- Vacuum casing round a pump rotor, 1,500 a year. Datum: inlet face; sizes in mm.
- Inlet: CF100 to ISO 3669, 152 across, 20 thick, 16 holes of 8.4 on 130.3, copper gasket, M8 nuts 13 across flats behind. Baked at 120 °C.
- Bearing spider: rim 102.1 across, 8 long, seated at 5; pushed toward the motor with up to 70 N.
- Rotor: 103 across, from 37 onward.
- Stator column: 110.94 across from 38.3 onward, with a nose 105.7 across from 36.5. A wave spring round the nose, 106 to 110.5 across, presses toward the inlet at 36 with 280 N.
- Middle body: meets the far face at 112; spigot 117.94 across, 6 long, with an O-ring; four M5 screws on 127, equally spaced, the first 45° from the vent screw.
- Vent screw: G 1/8, 10 long, axis at 97; shoulder 17 across, 68 from the centre line, over a 10 × 2 O-ring.
- Spider, rotor and stator column go in from the motor end. Outside is room air; inside is high vacuum.

The knife edge must bite copper and stay sharp through baking, so the housing is 304L. Turning it from hollow bar avoids a weld that could leak or pull the bore out of round.

Behind the knife edge the bore only widens: 100, 102, 104, 111, then 118 mm. Spider seat, column bore and register can therefore be cut in one chucking and stay in line. The spider's 0.1 mm interference holds it against the 70 N. The step from 104 to 111 mm carries the spring.

Behind the flange the outside narrows to 110 mm. An M8 nut's corners sweep in to a radius of 57.65 mm, which would foul the 116 mm tube. The tube wall is 2.5 mm; one atmosphere stresses it by only 0.1 × 58/2.5 = 2.3 MPa.

A 138 mm collar, 25 mm long, gives room for the M5 clearance holes and the vent thread. A 14 mm counterbore, 1.5 mm deep, squeezes the vent's O-ring by 25%. Two grooves from recess to rim let test gas reach the gasket.

The part in FreeCAD (millimetres):

```python
"""Housing."""

import FreeCAD as App
import Part
from FreeCAD import Vector
from math import radians, tan

EDGE = 0.5  # usual chamfer
GLAND = 1.5
SEAL_LEAD = 0.8
M5_CLEAR = 5.5
Z = Vector(0, 0, 1)


def polar(radius, count, start):
    """Points evenly spaced on a circle about the axis."""
    return [App.Rotation(Z, start + i * 360 / count).multVec(Vector(radius, 0, 0)) for i in range(count)]


CF_D, CF_T, CF_BORE = 152, 20, 100
CF_BOLTS = 16
CF_PCD = 130.3
CF_HOLE = 8.4
CF_RECESS, KNIFE_D, KNIFE_TIP, KNIFE_FLOOR, KNIFE_ANGLE = 120.6, 115.3, 0.65, 1.2, 20
KNIFE_ROOT = KNIFE_TIP + (CF_RECESS - KNIFE_D) / 2 * tan(radians(KNIFE_ANGLE))
KNIFE_CORNER = 0.45  # the ball cutter leaves the recess's corner filled
KNIFE = [(CF_RECESS, 0), (CF_RECESS, KNIFE_ROOT, KNIFE_CORNER), (KNIFE_D, KNIFE_TIP), (KNIFE_D - 0.4, KNIFE_FLOOR)]
CF_RIM = [(CF_D, 0, EDGE), (CF_D, CF_T, EDGE)]
CF_HOLES = polar(CF_PCD / 2, CF_BOLTS, 180 / CF_BOLTS)
HOUSING_SNIFF = (6, 2.5, 0)
SNIFF_R = 60.1  # they just break through the recess's wall
STACK_D = 111
SPACER_BORE = 104
NECK_D, NECK_L, NECK_CONE, TUBE_D = 110, 32, 3, 116
BODY_D, COLLAR_Z, HOUSING_L = 138, 87, 112
COLLAR_HOLES = polar(63.5, 4, 45)
SPIDER_D, SPIDER_Z, SPIDER_T, STACK_Z = 102, 5, 8, 36
REGISTER_D, REGISTER_L = 118, 6
VENT_Z, VENT_X, VENT_SPOT = 97, 68, 18
G18 = 9.73
VENT_SEAL_D = 14
HOUSING_OUT = CF_RIM + [(NECK_D, CF_T), (NECK_D, NECK_L), (TUBE_D, NECK_L + NECK_CONE), (TUBE_D, COLLAR_Z),
                        (BODY_D, COLLAR_Z, EDGE), (BODY_D, HOUSING_L, EDGE)]
HOUSING_BORE = [(CF_BORE, KNIFE_FLOOR), (CF_BORE, SPIDER_Z), (SPIDER_D, SPIDER_Z), (SPIDER_D, SPIDER_Z + SPIDER_T),
                (SPACER_BORE, SPIDER_Z + SPIDER_T + 3), (SPACER_BORE, STACK_Z), (STACK_D, STACK_Z),
                (STACK_D, HOUSING_L - REGISTER_L - EDGE, EDGE), (REGISTER_D, HOUSING_L - REGISTER_L - EDGE),
                (REGISTER_D, HOUSING_L, SEAL_LEAD)]
VENT_FACE = Vector(-VENT_X, 0, VENT_Z)


def turned(outside, inside):
    """The solid of revolution between two contours."""
    corners = outside + inside[::-1]
    points = [Vector(c[0] / 2, 0, c[1]) for c in corners]
    section = []
    for i, corner in enumerate(corners):
        point = points[i]
        if len(corner) == 3:
            # a chamfered corner becomes a point on each of its two sides
            for neighbour in (points[i - 1], points[(i + 1) % len(points)]):
                section.append(point + (neighbour - point).normalize() * corner[2])
        else:
            section.append(point)
    face = Part.Face(Part.makePolygon(section + section[:1]))
    return face.revolve(Vector(0, 0, 0), Z, 360)


def sniff_grooves(width, depth, angle):
    """Two opposite grooves, round at their inner ends and open at the rim."""
    r = width / 2
    x, end = SNIFF_R + r, CF_D - SNIFF_R
    tip = Part.Arc(Vector(x, r, 0), Vector(SNIFF_R, 0, 0), Vector(x, -r, 0)).toShape()
    sides = Part.makePolygon([Vector(x, -r, 0), Vector(end, -r, 0), Vector(end, r, 0), Vector(x, r, 0)])
    groove = Part.Face(Part.Wire([tip] + sides.Edges)).extrude(Vector(0, 0, depth))
    return [groove.rotated(Vector(0, 0, 0), Z, angle + turn) for turn in (0, 180)]


housing = turned(HOUSING_OUT, KNIFE + HOUSING_BORE)
housing = housing.cut(sniff_grooves(*HOUSING_SNIFF))
housing = housing.cut([Part.makeCylinder(CF_HOLE / 2, CF_T, p) for p in CF_HOLES])
housing = housing.cut([Part.makeCylinder(M5_CLEAR / 2, HOUSING_L - COLLAR_Z, p + Vector(0, 0, COLLAR_Z))
                       for p in COLLAR_HOLES])

# the vent's spot face runs 1 mm past the body, its seal's gland and bore go inward
outward, inward = Vector(-1, 0, 0), Vector(1, 0, 0)
housing = housing.cut(Part.makeCylinder(VENT_SPOT / 2, BODY_D / 2 - VENT_X + 1, VENT_FACE, outward))
housing = housing.cut(Part.makeCylinder(VENT_SEAL_D / 2, GLAND, VENT_FACE, inward))
housing = housing.cut(Part.makeCylinder(G18 / 2, VENT_X - SPACER_BORE / 2, VENT_FACE, inward))

result = housing.removeSplitter()
Part.show(result)
```
